At the lower end of a nozzle's housing, this bulkhead holds the spindle's bearing housing and carries the drive above it. It fits a milled mouth 176 × 136 mm, 20 deep, with 7 mm corners and 6.6 mm screw holes at ±35 mm in the two short sides, at half depth. From the spindle's axis: below hangs the bearing housing, 100 mm in diameter, with six M5 threads on an 88 mm circle, two of them on the mouth's short axis; a 65 mm nut turns inside. Above stand four pillars at ±70 and ±50 mm, with spigots 12 mm in diameter and 2.5 long and M6 screws through them. Gears mesh between spindle and pillars' deck, so both must be true to each other. A plugged nozzle pulls the bearing housing down with 3.8 kN and presses on the pillars with 0.4 kN. Wash water that gets in must get out. Six a year.

Alignment rules this piece. The bearing housing's seat, 100.05 mm and 4 deep, is milled from below, and the pillars' four 12 mm seats, 3 deep, from above. Both are set from the central bore, so the deck and its gear stay true to the spindle.

I use 20 mm aluminium plate, the full depth of the mouth. That leaves room for M6 threads 17 deep in the short edges, and the four screws there take the 4.2 kN in all at about 1.05 kN each. Six M5 through 5.5 mm holes pull the bearing housing up into its seat, 0.63 kN each.

The outline is 0.2 to 0.4 mm smaller than the mouth, with 8 mm corners, so it slides in by hand. A 68 mm bore clears the turning nut.

An 11 mm drain lies 68 mm from the axis, outside the bearing housing, so water can fall free. The central bore has no raised rim, so some can still reach the bearings, which must be sealed.

The model, in CadQuery:

```python
"""Tool floor."""

import cadquery as cq


def both(a):
    return (-a, a)


def grid(xs, ys):
    return [(x, y) for x in xs for y in ys]


def corners(x, y):
    return grid(both(x), both(y))


CLEAR = {3: 3.4, 4: 4.5, 5: 5.5, 6: 6.6, 8: 9, 10: 11, 12: 13.5, 16: 17.5, 20: 22, 24: 26}  # ISO 273 medium
TOOL_MOUTH = dict(w=176, h=136, r=7)  # milled in both ends of the body
PLUG_PLATE = dict(t=20, play=0.2, screws=both(35))
PILLAR = dict(seat=12, deep=3, at=corners(70, 50))
NOSE = dict(bore=68, seat=100.05, pilot=4, screws=88)

# A bulkhead in a mouth of the tool body, screwed through its side walls.
w = TOOL_MOUTH["w"] - PLUG_PLATE["play"]
h = TOOL_MOUTH["h"] - 2 * PLUG_PLATE["play"]
t = PLUG_PLATE["t"]

floor = (
    cq.Workplane("XY")
    .box(w, h, t, centered=(True, True, False))
    .edges("|Z")
    .fillet(TOOL_MOUTH["r"] + 1)
)

for side in ("<X", ">X"):
    floor = (
        floor.faces(side)
        .workplane(origin=(0, 0, t / 2))
        .pushPoints(grid(PLUG_PLATE["screws"], [0]))
        .hole(6, 17)
    )

floor = (
    floor.faces("<Z")
    .workplane(origin=(0, 0, 0))
    .cboreHole(NOSE["bore"], NOSE["seat"], NOSE["pilot"])
    .faces(">Z")
    .workplane(origin=(0, 0, 0))
    .polarArray(NOSE["screws"] / 2, 30, 360, 6)
    .hole(CLEAR[5])
    .faces(">Z")
    .workplane(origin=(0, 0, 0))
    .pushPoints(PILLAR["at"])
    .cboreHole(6, PILLAR["seat"], PILLAR["deep"])
    .faces(">Z")
    .workplane(origin=(0, 0, 0))
    .pushPoints([(-68, 0)])
    .hole(11)  # the last hole drains the body
)

result = floor
```
